This is the floor of a patrol robot's battery bay, and it also carries the power electronics. Datum is the bay's centre, x to the left, y aft.

- Two aluminium rails below, 30 mm wide, centred at x ±165; cross members begin at y ±185.5.
- Two batteries, each 351 mm across the robot, 180 mm long and 19.1 kg, stand one behind the other.
- End stops for them: M6 threads at (±198, ±60).
- M4 threads for the motor driver at (-272 ±18, -27.5 ±77), for the contactor at (-230, 124.5) and (-314, 100.5), and for the charger at (272 ±18, 37.5 ±102). The charger weighs 1.1 kg and needs air from below.
- A 250 W brake resistor hangs underneath on M4 studs at (-226, -78.5) and (-226, 103.5), and needs a heat sink.

Beside the rails the shell leaves room to x ±328, from y -118 to 153. Shocks reach 5 g. We build 30 a year.

The batteries' ends lie right over the rails, so the plate hardly bends under them. That allows a 294 x 146 mm window under each battery, with rims of about 22 mm between them and at the front and rear.

Outside the rails two wings reach to x ±322 and carry the electronics. The charger at 5 g is 54 N on a 92 mm lever. Over a root 260 mm wide and 4 mm thick that makes about 7 MPa. The thickness serves the resistor more than the strength: the right wing has no window and spreads its heat. A 56 x 130 mm window lets air up to the charger.

The sheet is 5052-H32, laser cut. It welds well and is soft enough for pressed-in nuts and studs, so all threads are plain round holes in one cut: 8.7 mm for M6, 5.4 mm for M4 and 4 mm for the studs. The middle is 380 mm wide and overhangs each rail by 10 mm, where a fillet fits underneath.

CAD program (CadQuery, mm):

```python
"""Battery plate. Here y counts from the robot's front axle, and the bay's centre lies at y = 522.5."""

import cadquery as cq

SIDES = (1, -1)
POST_Y = (322, 723)
BAY_Y = sum(POST_Y) / 2


def both(points):
    """The closed outline of which points is the left half."""
    return [*points, *((-x, y) for x, y in reversed(points))]


THICKNESS = 4
CLINCH_HOLE = 8.7
UNIT_HOLE = 5.4
UNITS = {
    "Traction driver": ((-272, 495), (90, 140)),
    "Contactor": ((-272, 635), (70, 60)),
    "Charger": ((272, 560), (90, 190)),
}
RESISTOR_AT = (-226, 535)
RESISTOR_EAR = 91


def unit_feet(name):
    """The holes in the flanges at a unit's ends, in its own coordinates: four, or two on a diagonal in a small one."""
    w, length = UNITS[name][1]
    x, y = (w / 2 + 7, length / 5) if w > length else (w / 5, length / 2 + 7)
    return [(s * x, t * y) for s in SIDES for t in SIDES if s == t or max(w, length) > 100]


BAY_FEET = [(UNITS[n][0][0] + x, UNITS[n][0][1] + y) for n in UNITS for x, y in unit_feet(n)]
CHEEK_SCREWS = [(s * 198, BAY_Y + t * 60) for s in SIDES for t in SIDES]
RESISTOR_STUDS = [(RESISTOR_AT[0], RESISTOR_AT[1] + s * RESISTOR_EAR) for s in SIDES]

edge = [(190, 344), (190, 410), (322, 410), (322, 670), (190, 670), (190, 701)]
windows = [*((0, BAY_Y + s * 84, 294, 146) for s in SIDES), (*UNITS["Charger"][0], 56, 130)]

result = (
    cq.Workplane("XY")
    .polyline(both(edge))
    .close()
    .extrude(THICKNESS)
    .edges("|Z")
    .fillet(6)
    .faces(">Z")
    .workplane(origin=(0, 0, 0))
    .pushPoints(BAY_FEET)
    .hole(UNIT_HOLE)
    .pushPoints(CHEEK_SCREWS)
    .hole(CLINCH_HOLE)
    .pushPoints(RESISTOR_STUDS)
    .hole(4)
)

for x, y, w, length in windows:
    window = cq.Workplane("XY").center(x, y).rect(w, length).extrude(THICKNESS).edges("|Z").fillet(10)
    result = result.cut(window)
```
